- Front end of a sealed gear actuator: bolts it to a machine and carries the front output bearing. Datum: the mounting face.
- Machine: 60 mm square pad with a 50 H7 bore for a pilot 3 mm high; four M5 screws from the front, 70 mm circle, at 45°.
- Bearing: 30 mm outside, from 5 to 12 mm behind the datum. It must slide, since a ring in front preloads it.
- Seal retainer: 43.9 mm across, 4.5 mm thick, flush with the pilot's front, with a 30 mm spigot whose O-ring seals in the bearing's bore. Four M3 × 6 screws on a 36 mm circle at 45° enter 4.6 mm.
- Gear housing: starts 7 mm behind the datum, bore 40 mm by 5.5 deep. A 45 × 1.5 mm O-ring in its front face seals against the plate. Four M3 screws on a 54 mm circle at 0°, 90°, 180° and 270° enter 4.4 mm; a 2 mm dowel at radius 27, 138°, stands out 3 mm.
- Loads: 18 N m; 409 N at the bearing.
- Hosed down; 500 a year.

Pilot, bearing bore and rear boss must share one axis, or the shaft runs out against the customer's bracket. They are therefore turned, from 6061 square bar; the outline and holes are milled.

The plate is 7 mm thick. A 39.97 mm boss runs 5 mm further back, carries the rear part of the bearing and centres the gear housing. The 30 mm bore has no shoulder, so the bearing can slide under preload.

A groove round the pilot's foot, 0.6 mm wide and cut 0.3 mm deep into the pilot, lets the flange seat on a pad whose bore has a sharp edge. A 0.4 mm bevel there would be 50.8 mm across at the datum, and would hold the flange 0.4 mm off. The groove also has room for the turning tool's corner radius, up to 0.3 mm.

The retainer's threads are 5.4 mm deep and stop 0.1 mm before the boss begins, where only 0.5 mm of metal would lie outside them. The housing's threads are 5.2 mm deep and leave 1.8 mm of closed metal in front.

To hold 18 N m by friction alone, each of those four screws needs 18,000 / (4 × 27 × 0.15) = 1.1 kN of preload.

The part in CadQuery (millimetres):

```python
"""Front flange."""

import math
import cadquery as cq

PLATE = 7  # the plate's thickness
EDGE = 0.4  # broken edges
FLANGE_SIZE, FLANGE_CORNER = 60, 3.5
PILOT_D, PILOT_H = 50, 3  # 50 h7 pilot of the 60 mm servo frame
FOOT_W, FOOT_DEPTH = 0.6, 0.3  # groove round the pilot's foot, so that the flange seats on a sharp-edged bore
MOUNT_R = 35  # M5 on the frame's 70 bolt circle
RETAINER_D = 44
RETAINER_T = 4.5
RETAINER_SCREW_R = 18
SLIP = 0.03
DOWEL_D = 2
DOWEL_L = 6
FLANGE_DOWEL = (27, 138)
GEAR_SCREW_R = 27
FIRST_RING_D = 40
OUTPUT_BEARING = (17, 30, 7, 21.2)  # 6903: bore, outside, width, inner ring's outside
RETAINER_SPIGOT_L = 2.7
SPACER_L = 0.8
X_RETAINER = PILOT_H - RETAINER_T
X_SPACER = X_RETAINER - RETAINER_SPIGOT_L - SPACER_L
X_FRONT_BEARING = X_SPACER - OUTPUT_BEARING[2]


def contour(*corners):
    """A turned contour of (diameter, z) corners, as (radius, z) points. A third number chamfers that corner."""
    spots, points = [cq.Vector(c[0] / 2, c[1]) for c in corners], []
    for k, corner in enumerate(corners):
        if len(corner) == 2:
            points.append(spots[k])
        else:
            points += [spots[k] + (spots[k + step] - spots[k]).normalized() * corner[2] for step in (-1, 1)]
    return [(round(p.x, 4), round(p.y, 4)) for p in points]


def spin(points):
    """Revolves all that lies between a contour and the axis."""
    ends = [(0, z) for r, z in (points[-1], points[0]) if r]
    return cq.Workplane("XZ").polyline(points + ends).close().revolve(360, (0, 0, 0), (0, 1, 0))


def polar(r, angle):
    return r * math.cos(math.radians(angle)), r * math.sin(math.radians(angle))


def ring_of(r, count, start=0):
    return [polar(r, start + k * 360 / count) for k in range(count)]


MOUNT_HOLES = ring_of(MOUNT_R, 4, 45)
RETAINER_HOLES = ring_of(RETAINER_SCREW_R, 4, 45)
GEAR_SCREW_HOLES = ring_of(GEAR_SCREW_R, 4)
DOWEL_DEPTH = DOWEL_L / 2 + 1
FLANGE_PILOT = contour(
    (0, PILOT_H), (PILOT_D - SLIP / 2, PILOT_H, EDGE), (PILOT_D - SLIP / 2, FOOT_W),
    (PILOT_D - SLIP / 2 - 2 * FOOT_DEPTH, FOOT_W), (PILOT_D - SLIP / 2 - 2 * FOOT_DEPTH, 0))
FLANGE_BOSS = contour((FIRST_RING_D - SLIP, -PLATE), (FIRST_RING_D - SLIP, X_FRONT_BEARING, 0.8), (0, X_FRONT_BEARING))
FLANGE_BORE = contour(
    (PILOT_D, PILOT_H), (RETAINER_D, PILOT_H, 0.3), (RETAINER_D, X_RETAINER), (OUTPUT_BEARING[1], X_RETAINER, EDGE),
    (OUTPUT_BEARING[1], X_FRONT_BEARING, EDGE), (FIRST_RING_D, X_FRONT_BEARING))[1:-1]
RETAINER_THREAD_L, GEAR_THREAD_L = 5.4, 5.2

plate = (
    cq.Workplane("XY", origin=(0, 0, -PLATE))
    .box(FLANGE_SIZE, FLANGE_SIZE, PLATE, centered=(True, True, False))
    .edges("|Z").chamfer(FLANGE_CORNER)
    .edges("|Z").fillet(0.8)
    .faces("|Z").edges().chamfer(EDGE)
)

body = plate.union(spin(FLANGE_PILOT)).union(spin(FLANGE_BOSS)).cut(spin(FLANGE_BORE))

# Holes from the front
body = (
    body.copyWorkplane(cq.Workplane("XY"))
    .pushPoints(MOUNT_HOLES)
    .cskHole(5, 5.4, 90, depth=PLATE)
)
body = (
    body.copyWorkplane(cq.Workplane("XY", origin=(0, 0, X_RETAINER)))
    .pushPoints(RETAINER_HOLES)
    .hole(3, RETAINER_THREAD_L)
)

# Holes from the back
body = (
    body.copyWorkplane(cq.Workplane("YX", origin=(0, 0, -PLATE)))
    .pushPoints(GEAR_SCREW_HOLES)
    .hole(3, GEAR_THREAD_L)
)
result = (
    body.copyWorkplane(cq.Workplane("YX", origin=(*polar(*FLANGE_DOWEL), -PLATE)))
    .pushPoints([(0, 0)])
    .cskHole(DOWEL_D, 2.6, 90, depth=DOWEL_DEPTH)
)
```
